- Sits in the last joint of a painting robot's wrist, between a nylon nose and a steel bearing ring. It clamps the bearing's outer ring from behind and sets the play of the bevel gears there.
- Datum: the point where the gears' axes cross; z runs along the joint's axis to the tool.
- Nose: end face at z = 55.5 mm, 120 mm across; bore 94 mm down to z = 41, then 88 mm. Some screw passages open into this bore and must be shut against grease.
- Steel ring: 120 mm across, with a 96 mm seat; its rear face is at z = 58.5.
- Bearing outer ring: 96 mm outside, z = 60 to 68.
- Eight M4 screws pass on a 108 mm circle, the first at 22.5°.
- A rotating hub inside: 80 mm across up to z = 52, widening to 85 mm at 54.5.
- Gear play must be adjustable at assembly, to 0.15 mm.
- 300 a year.

Everything here is round and the faces must be true, so the part is turned from 42CrMo4. Nylon would creep under the clamped bearing.

A flange 120 mm across fills the 3 mm gap between nose and steel ring. In front of it a low spigot enters the ring's seat and reaches z = 60.02. It therefore meets the bearing 0.02 mm before the flanges close, and the outer ring is nipped.

The flange's rear face is the adjustment: grinding it moves bearing and hub towards the other gear, until the play is right. No shims are needed, but stock to grind is. Grinding only takes play away: with a flange of the nominal 3 mm, a joint that starts below 0.15 mm could not be put right. The flange is therefore turned 3.3 mm thick, with the extra on its rear face. For 20° teeth on a 55° cone that adds 2 × 0.3 × tan 20° × sin 55° = 0.18 mm of play to grind off, enough even for a joint that would have none at 3 mm. The model shows the flange unground, with its rear face at z = 55.2.

In a plain corner between that face and the skirt, a wheel would leave a radius, which would ride on the edge of the nose's bore. The rear face therefore has a groove close round the skirt, 1 mm wide and 1 mm deep. The wheel runs out into it, and 0.7 mm of its depth is left when the flange is ground to 3 mm.

Behind the flange a thin skirt, 94.1 mm outside, presses into the 94 mm bore. It centres the spacer and covers the screw passages, but the press alone does not keep grease out of them. Nylon grows about 0.1 mm per metre and degree more than steel, so the 0.1 mm of press is gone some 11 °C above the temperature at assembly. So at the final fitting a bead of silicone-free polyurethane sealant goes on the bore's step at z = 41, and fills the gap of about 1 mm behind the skirt. What squeezes out is wiped off before the hub goes in, and the bead cures before the wrist is greased. Silicone is barred here, as traces of it crater wet paint. The bore, 88 mm in the skirt and 91 mm in front, clears the hub by 2.7 mm or more all round.

The model, in CadQuery:

```python
"""Nose spacer."""

import cadquery as cq

CLEARANCE = {3: 3.4, 4: 4.5, 5: 5.5, 6: 6.6, 8: 9, 10: 11, 12: 13.5, 16: 17.5, 20: 22}

FIT = 0.015
CLAMP = 0.02  # what clamps a bearing's ring meets it so much before the faces close
HAND_R = 60
SECTION = 8
TWIST_FACE = 68
HAND_END = 55.5

LAND = 2.5
SPACER_SPIGOT = 1.5
TWIST_SEAT_R = 48
GRIND_STOCK = 0.3  # on the flange's rear face, for setting the backlash
RUNOUT = 1  # width and depth of the groove that the grinding wheel runs out into
NOSE_FOOT = HAND_END - GRIND_STOCK  # the flange's rear face as turned
NOSE_SKIRT_R, NOSE_SKIRT_END, NOSE_BORE_R = 47, 42, 44  # the nose spacer's skirt centres it, and covers the screw passages that open into the nose's bore; a bead of sealant behind it keeps grease out of them

top, step = TWIST_FACE - SECTION + CLAMP, TWIST_FACE - SECTION - SPACER_SPIGOT
skirt_r = NOSE_SKIRT_R + 0.05
spigot_r = TWIST_SEAT_R - FIT

# The half section (r, z), with its chamfers
NOSE_SPACER = [
    (NOSE_BORE_R, NOSE_SKIRT_END),
    (skirt_r - 0.5, NOSE_SKIRT_END),
    (skirt_r, NOSE_SKIRT_END + 0.5),
    (skirt_r, NOSE_FOOT + RUNOUT),
    (skirt_r + RUNOUT, NOSE_FOOT + RUNOUT),
    (skirt_r + RUNOUT, NOSE_FOOT),
    (HAND_R - 0.3, NOSE_FOOT),
    (HAND_R, NOSE_FOOT + 0.3),
    (HAND_R, step),
    (spigot_r, step),
    (spigot_r, top - 0.3),
    (spigot_r - 0.3, top),
    (TWIST_SEAT_R - LAND, top),
    (TWIST_SEAT_R - LAND, 54),
    (NOSE_BORE_R, 52),
]

result = (
    cq.Workplane("XZ")
    .polyline(NOSE_SPACER)
    .close()
    .revolve(360, (0, 0, 0), (0, 1, 0))
    .copyWorkplane(cq.Workplane("XY", origin=(0, 0, HAND_END + 3)))
    .polarArray(54, 22.5, 360, 8)
    .hole(CLEARANCE[4])
)
```
